Between a robot's tilt joint and its tool's roll joint sits a body that encloses a pair of mitre gears, 95 mm across, in oil. From the point where the two axes cross, the tilt hub offers a flat face 56 mm to one side, 124 mm across, with a 98 mm spigot 6 mm long that carries an O-ring; on the roll axis, a bearing ring of 120 mm outside diameter with twelve M4 screws on a 108 mm circle has its back 65 mm ahead, and a seal (55 × 65 × 6) begins 29 mm ahead. A conduit of 42.5 mm enters along the roll axis from behind and must stay free as the body tilts, the tilt drive peaks at 150 N m, and the plant needs 2,000 bodies a year.

The two gear rooms meet at a right angle, so the body is an elbow with one closed cheek. I cast it in A356 in a gravity die that parts on both axes, with one angled sand core for the inside.

The cheek stays more than 26 mm to the side of the roll axis, so the conduit, 21.25 mm in radius, bends past it. Both gear rooms are bored to 98 mm, 1.5 mm clear of the gears. The front is 128 mm in diameter, which leaves 4 mm round the bearing's seat, except over a short arc where the flat face for the hub cuts it open.

The front of the cheek opens into the gear room, so its screws can stand only round the other 200°. Six M5 with hardened washers, on a 57 mm radius, hold 6 × 4.8 × 0.15 × 57 = 246 N m by friction, against 150. One dowel keeps the angle, and the hub's O-ring seals where no screws press.

The oil in the gear room sets that radius. At 55.5 mm the counterbores for the six washers would leave only 1.25 mm of casting between them and the oil, and a pore there would leak. At 57 mm they leave 57 − 5.25 − 49 = 2.75 mm, and the washers still bear fully, 1 mm inside the cheek's edge. I ask the hub's designer to put its six M5 threads on the same 57 mm radius, which leaves 2.5 mm to the hub's rim.

CAD program (build123d, mm):

```python
"""Wrist body."""

from collections import defaultdict
from functools import cache
from math import ceil, cos, radians, sin, tan
from typing import NamedTuple
from build123d import *

X, Y, Z = Vector(1, 0, 0), Vector(0, 1, 0), Vector(0, 0, 1)
PLAY = 0.04
LEAD_IN = 0.5
PITCH = {3: 0.5, 4: 0.7, 5: 0.8, 6: 1, 8: 1.25, 10: 1.5, 12: 1.75, 16: 2, 20: 1.5}
TAP_DRILL = {3: 2.5, 4: 3.3, 5: 4.2, 6: 5, 8: 6.8, 10: 8.5, 12: 10.2, 20: 18.5}
CLEARANCE = {3: 3.4, 4: 4.5, 5: 5.5, 6: 6.6, 8: 9, 10: 11, 12: 13.5, 16: 18}
COUNTERBORE = {3: 6.5, 4: 8, 5: 10, 6: 11, 8: 15, 10: 18, 12: 20}
HARD_WASHERS = {5: (10, 1), 6: (14, 2), 8: (18, 2), 10: (21.5, 2)}  # outside, thickness; captive, where the screws of a main joint bear on aluminium
NOTCH = 3.175  # a gauge blade lies in the two notches of a joint when it stands at zero


class Cut(NamedTuple):
    """Like machined features: drill, tap, ream, spot (flat-bottomed), pocket, seat (a fit), bore (a fit without chamfer), groove, slot or face.

    d of a slot is (width, height), and that of a face may be.
    """
    kind: str
    spots: list
    out: Vector
    d: float
    depth: float

    def at(self, place):
        return self._replace(spots=[point(place, p) for p in self.spots], out=direction(place, self.out))


class Dowel(NamedTuple):
    """A pin, two diameters long, across a joint's face; out points from the piece that it is pressed into.

    slot: the other piece takes it in a slot along this way, the line to the joint's pilot or first pin, so that their distance is free.
    """
    spot: Vector
    out: Vector
    d: int
    slot: Vector = None

    def at(self, place):
        return self._replace(spot=point(place, self.spot), out=direction(place, self.out), slot=self.slot and direction(place, self.slot))

    def tight(self):
        return Cut("ream", [self.spot], self.out, self.d, self.d + 1.5)

    def sliding(self, depth=None):
        hole = Cut("ream", [self.spot], -self.out, self.d, depth or self.d)
        if self.slot is None:
            return hole
        along = abs(direction(seat(self.spot, hole.out), X).dot(self.slot)) > 0.5
        return hole._replace(kind="slot", d=(self.d + 1, self.d + PLAY / 2)[::1 if along else -1])


class Bolts(NamedTuple):
    """A set of cap screws. spots lie in the joint's face; grip is what they clamp; sunk is the depth of the counterbore."""
    spots: list
    out: Vector
    d: int
    length: int
    grip: float
    sunk: float = 0
    washers: bool = False

    def at(self, place):
        return self._replace(spots=[point(place, p) for p in self.spots], out=direction(place, self.out))

    def heads(self, above=0):
        return [p + self.out * (self.grip + above) for p in self.spots]

    def through(self):
        room = HARD_WASHERS[self.d][0] + 0.5 if self.washers else COUNTERBORE[self.d]
        counterbores = [Cut("spot", self.heads(self.sunk), self.out, room, self.sunk)] if self.sunk else []
        return counterbores + [Cut("drill", self.heads(), self.out, CLEARANCE[self.d], self.grip + 0.5)]

    def nutted(self, wall):
        """The same screws where they come out of a wall behind the joint, and take nuts."""
        return self._replace(spots=[p - self.out * wall for p in self.spots], grip=wall)

    def tapped(self, wall=0):
        """wall: the thread runs right through a wall so thick."""
        return [Cut("tap", self.spots, self.out, self.d, ceil(max(self.length - self.grip, wall) + 2 * PITCH[self.d]))]


def point(place, p):
    return (place * Pos(Vector(p))).position


def direction(place, way):
    return Vector([round(v, 9) for v in point(place, way) - place.position])


def across(axis, at):
    """The sketch plane across an axis. Its coordinates are (Y, Z) across X, (X, Z) across Y and (X, Y) across Z."""
    return Plane.YZ.offset(at) if axis.X else Plane.XZ.offset(-at) if axis.Y else Plane.XY.offset(at)


def spots(axis, at, pairs):
    return [across(axis, at).from_local_coords(p) for p in pairs]


def polar(r, angles, centre=(0, 0)):
    return [(centre[0] + r * cos(radians(a)), centre[1] + r * sin(radians(a))) for a in angles]


def every(count, start=0):
    return [start + 360 * k / count for k in range(count)]


def seat(origin, out, x=None):
    """The place of a piece whose own Z points along out."""
    return Plane(origin=Vector(origin), x_dir=x or (Y if abs(out.X) > 0.9 else X), z_dir=out).location


def faced(out, at, centre, size, stock=12):
    """A machined face at a coordinate, cleared over a circle or a rectangle."""
    return Cut("face", [spots(out, at, [centre])[0] + out * stock], out, size, stock)


def sunk(kind, out, mouth, floor, d, *centres):
    """Round features between two coordinates."""
    return Cut(kind, spots(out, mouth, centres or [(0, 0)]), out, d, abs(mouth - floor))


def outline(axis, at, corners, r=0):
    """A sketch of straight sides; real corners are rounded by r, and the slight ridges of a parting line are not."""
    with BuildSketch() as flat:
        Polygon(*corners, align=None)
        if r:
            ways = [(Vector(b) - Vector(a)).normalized() for a, b in zip(corners[-1:] + corners, corners + corners[:1])]
            sharp = [Vector(c) for c, a, b in zip(corners, ways, ways[1:]) if a.get_angle(b) > 12]
            fillet([v for v in flat.vertices() if any((Vector(v) - c).length < 0.01 for c in sharp)], r)
    face = flat.sketch.face()
    return across(axis, at) * (face if face.normal_at().Z > 0 else -face)


def prism(axis, start, end, corners, r=0, mode=Mode.ADD):
    extrude(outline(axis, start, corners, r), amount=end - start, dir=axis, mode=mode)


def spun(half, place=Location(), mode=Mode.ADD):
    """A body of revolution from the corners (radius, height) of its half section."""
    revolve(place * outline(Y, 0, half), Axis(place.position, direction(place, Z)), mode=mode)


def rod(axis, start, end, d, *centres, mode=Mode.ADD):
    with BuildSketch(across(axis, start)) as circles:
        with Locations(*(centres or [(0, 0)])):
            Circle(d / 2)
    extrude(circles.sketch, amount=end - start, dir=axis, mode=mode)


def inside_corners(part):
    """The concave edges of a solid."""
    solid, sides = part.solid(), defaultdict(list)
    for face in solid.faces():
        for edge in face.edges():
            sides[edge].append(face)
    corners = ShapeList()
    for edge, faces in sides.items():
        a, b = (face.normal_at(edge @ 0.5) for face in (faces[0], faces[-1]))
        if a.get_angle(b) > 25 and solid.is_inside(edge @ 0.5 + (a - b).normalized() * 0.1):
            corners.append(edge)
    return corners


def cutter(cut):
    """What one tool takes away, below its own z = 0."""
    with BuildPart() as tool:
        if cut.kind == "slot":
            with BuildSketch():
                SlotOverall(max(cut.d), min(cut.d), rotation=90 * (cut.d[1] > cut.d[0]))
            extrude(amount=-cut.depth)
        elif isinstance(cut.d, tuple):
            Box(*cut.d, cut.depth, align=(Align.CENTER, Align.CENTER, Align.MAX))
        else:
            r, z = cut.d / 2, -cut.depth
            wall = [(r + LEAD_IN, 0), (r, -LEAD_IN), (r, z)] if cut.kind == "seat" else [(r, 0), (r, z)]
            if cut.kind in ("tap", "ream"):
                r, deeper = (TAP_DRILL[cut.d] / 2, 2 * PITCH[cut.d]) if cut.kind == "tap" else (r - 0.1, 1)
                wall += [(r, z), (r, z - deeper)]
                z -= deeper
            spun([(0, 0), *wall, (0, z - r * tan(radians(20)) * (cut.kind in ("drill", "tap", "ream")))])
    return tool.part


def machine(cuts):
    tools = [cutter(cut).solid() for cut in cuts]
    add([seat(p, cut.out) * tool for cut, tool in zip(cuts, tools) for p in cut.spots], mode=Mode.SUBTRACT)


def plugged(out, at, centre, passage, d=10, stock=6, thread=15, face=None):
    """Spot face, thread and passage for a screw plug or a sight glass."""
    mouth = spots(out, at, [centre])
    return [Cut("spot", [mouth[0] + out * stock], out, face or d + 10, stock), Cut("tap", mouth, out, d, thread), Cut("drill", mouth, out, TAP_DRILL[d], passage)]


ROLLER_BEARING = (55, 85, 120)
ROLLER_BOLTS = Bolts(spots(Z, 0, polar(54, every(12, 15))), Z, 4, 20, 12, 6)
BODY_SIDE, BODY_FRONT, BODY_R, MITRE_ROOM, J6_BEARING_X = -56, 70, 64, 98, 65
J6_BEARING_SEAT = seat((J6_BEARING_X, 0, 0), X)
CHEEK_BOLTS = Bolts(spots(Y, BODY_SIDE, polar(57, (80, 105, 140, 220, 255, 280))), Y, 5, 20, 13.5, 14.5, True)  # far enough out to leave 2.75 of casting between counterbores and oil
CHEEK_DOWEL = Dowel(spots(Y, BODY_SIDE, polar(55.5, [122.5]))[0], -Y, 6)
BODY_ROLLER_BOLTS = ROLLER_BOLTS.at(J6_BEARING_SEAT)
MITRE_PLUG = plugged(-Z, -52, (44, -28), 20, stock=12)
WRIST_BODY_CUTS = [
    faced(-Y, BODY_SIDE, (0, 0), (280, 260)), sunk("seat", -Y, BODY_SIDE, -35, MITRE_ROOM),
    faced(X, BODY_FRONT, (0, 0), (260, 260)), sunk("seat", X, BODY_FRONT, J6_BEARING_X, ROLLER_BEARING[2]), sunk("pocket", X, J6_BEARING_X, 35, MITRE_ROOM),
    sunk("seat", X, 35, 29, 65), sunk("pocket", X, 29, 14, 56), *BODY_ROLLER_BOLTS.tapped(), *CHEEK_BOLTS.through(), CHEEK_DOWEL.tight(), *MITRE_PLUG,
    sunk("slot", -Y, BODY_SIDE, BODY_SIDE + 6, (8, NOTCH), (-BODY_R - 1, 0)), sunk("slot", X, BODY_FRONT, BODY_FRONT - 6, (NOTCH, 8), (0, BODY_R + 2)),
]


@cache
def wrist_body_body():
    with BuildPart() as body:
        spun([(0, -66), (BODY_R - 1, -66), (BODY_R - 1, -42), (BODY_R - 16, -26), (0, -26)], seat((0, 0, 0), Y))
        prism(X, 0, 80, [(-66, -60), (-43, -60), (-26, -46), (-26, 46), (-43, 60), (-66, 60)])
        prism(X, -80, 80, [(-29, 0), (-31, 70), (-20, 70), (-20, -70), (-31, -70)], mode=Mode.SUBTRACT)
        spun([(0, 16), (35, 17), (38, 24), (BODY_R - 12, 25), (BODY_R, 34), (BODY_R, 80), (0, 80)], seat((0, 0, 0), X))
        prism(Y, -80, 80, [(BODY_FRONT + 4, 0), (BODY_FRONT + 2, 70), (-70, 70), (-70, -70), (BODY_FRONT + 2, -70)], mode=Mode.INTERSECT)
        prism(X, -80, 80, [(BODY_SIDE - 4, 0), (BODY_SIDE - 2, -70), (70, -70), (70, 70), (BODY_SIDE - 2, 70)], mode=Mode.INTERSECT)
        fillet([e for e in inside_corners(body.part) if e.center().Y > -40], 3)
    return body.part


@cache
def wrist_body_room():
    with BuildPart() as room:
        spun([(0, 10), (25, 10), (25, 38), (46, 38), (46, 80), (0, 80)], seat((0, 0, 0), X))
        rod(Y, -66, -38, 90)
    return room.part


body = wrist_body_body()
room = wrist_body_room()
cuts = WRIST_BODY_CUTS

with BuildPart() as part:
    add(body)
    add(room, mode=Mode.SUBTRACT)
    machine(cuts)

result = part.part
```
